A pavement robot has a skid bar ahead of each gear case, and this part holds the bar's upper end to the chassis. The chassis tube there is steel, 22 mm in diameter, and runs across the robot. Taking its axis as datum, the bar's M6 screw runs parallel to it, 48.9 mm further aft and 31.4 mm lower. The screw comes from outside through a sleeve, 12 mm in diameter and 24.5 mm long, that bears on this part, and reaches 5.5 mm past the sleeve. If the robot grounds on a kerb, half its loaded weight, about 600 N, may hang on the middle of this one sleeve, square to the screw. It lives outdoors in road spray. We need 40 a year.

The load acts square to the tube and the screw, so a flat plate on edge takes most of it in its own plane. I laser-cut it from 6 mm S355, which welds to the steel tube and is coated with the chassis.

A cope of 11.15 mm radius saddles the 22 mm tube and sets the plate's distance from it. The plate can still turn round the tube and slide along it, and each degree moves the screw's hole by 1 mm, so the welding jig holds it by an M6 screw in that hole. The outline tapers from a 13 mm radius at the tube to 11 mm round the screw. At the tube the plate is about 26 mm deep. With the screw 47 mm from the tube's surface, 600 × 47 / 676 mm³ gives about 42 MPa. The load also sits 15 mm beside the plate's middle and twists it with about 35 MPa of shear. Together they stay far below yield.

The hole is drilled and tapped M6 straight into the plate. Its 6 mm of thread takes the whole 5.5 mm that the screw offers, and no nut has to be held behind it.

The part in CadQuery (millimetres):

```python
"""Guard tab. A plate in y and z that saddles the chassis tube.

y points aft and z up; the tube's axis runs along x through y = 175, z = 250.
"""

import math
import cadquery as cq

HOOP_Z = 250
HOOP_FRONT = 175
COPE_R = 11.15
PLATE_T = 6
GUARD_START, GUARD_ANGLES, GUARD_BOLT_AT = (212, 226), (-32, 60), 14


def polar(centre, r, angle):
    return (
        centre[0] + r * math.cos(math.radians(angle)),
        centre[1] + r * math.sin(math.radians(angle)),
    )


def band(circle, after):
    """The outline of a band drawn anticlockwise round two circles (x, y, r)."""
    (x0, y0, r0), (x1, y1, r1) = circle, after
    along = math.degrees(math.atan2(y1 - y0, x1 - x0))
    spread = math.degrees(math.acos((r0 - r1) / math.hypot(x1 - x0, y1 - y0)))
    return (
        cq.Workplane("YZ")
        .moveTo(*polar((x0, y0), r0, along + spread))
        .threePointArc(polar((x0, y0), r0, along + 180), polar((x0, y0), r0, along - spread))
        .lineTo(*polar((x1, y1), r1, along - spread))
        .threePointArc(polar((x1, y1), r1, along), polar((x1, y1), r1, along + spread))
        .close()
    )


bolt = polar(GUARD_START, GUARD_BOLT_AT, GUARD_ANGLES[0])

cope = cq.Workplane("YZ").moveTo(HOOP_FRONT, HOOP_Z).circle(COPE_R).extrude(PLATE_T)
bolt_hole = cq.Workplane("YZ").moveTo(*bolt).circle(3).extrude(PLATE_T)

result = (
    band((HOOP_FRONT + 8, HOOP_Z - 7, 13), (*bolt, 11))
    .extrude(PLATE_T)
    .cut(cope)
    .cut(bolt_hole)
)
```
